- Clamps most of a rubber skirt's width against the end wall of a mowing deck.
- Datum: the middle of the deck's width, at the height of the bolt row.
- Seven M6 bolts, from -52 to 260 mm at a pitch of 52.
- The skirt is 4 mm thick and ends at 288 mm. Its top edge is 18 mm above the bolts. Slits between its flaps begin 18 mm below them and must stay free to open.
- A neighbouring strip covers the rest and ends at -79 mm.
- Stones and stubble strike the flaps below. There is no steady load.
- Wet grass; crews replace the skirt with a spanner.
- 800 a year, one for each end of the deck.

Rubber bulges between bolts unless something stiff spreads their clamp, so one flat bar covers all seven. It is laser-cut from 3 mm S235 and needs no fold.

It runs from -77 to 288 mm, flush with the skirt's end and 2 mm from the neighbouring strip. The height is 30 mm, set 2 mm above the bolts' line. Its top is then 1 mm below the skirt's edge, and its bottom stays 5 mm above the slits, so the flaps hinge in free rubber and not on a steel edge.

Holes of 6.6 mm leave the M6 bolts some play for a stretched skirt. The corners are rounded to 2 mm for the crew's hands. It is powder coated.

The part in build123d (millimetres):

```python
"""Long strip."""

from build123d import *

DECK_W = 576
STRIP_H = 30
STRIP_T = 3
SKIRT_BOLTS = [52 * k for k in range(-5, 6)]
STRIP_JOINT, STRIP_GAP = (SKIRT_BOLTS[3] + SKIRT_BOLTS[4]) / 2, 2


def holes(places, d):
    """Cuts round holes in the sketch being drawn."""
    add([Face(Wire.make_circle(d / 2)).moved(Location(place)) for place in places], mode=Mode.SUBTRACT)


start = STRIP_JOINT + STRIP_GAP / 2
end = DECK_W / 2

with BuildPart() as strip:
    with BuildSketch():
        with Locations(((start + end) / 2, 2)):
            RectangleRounded(end - start, STRIP_H, 2)
        holes([(y, 0) for y in SKIRT_BOLTS if start < y < end], 6.6)
    extrude(amount=STRIP_T)

result = strip.part
```
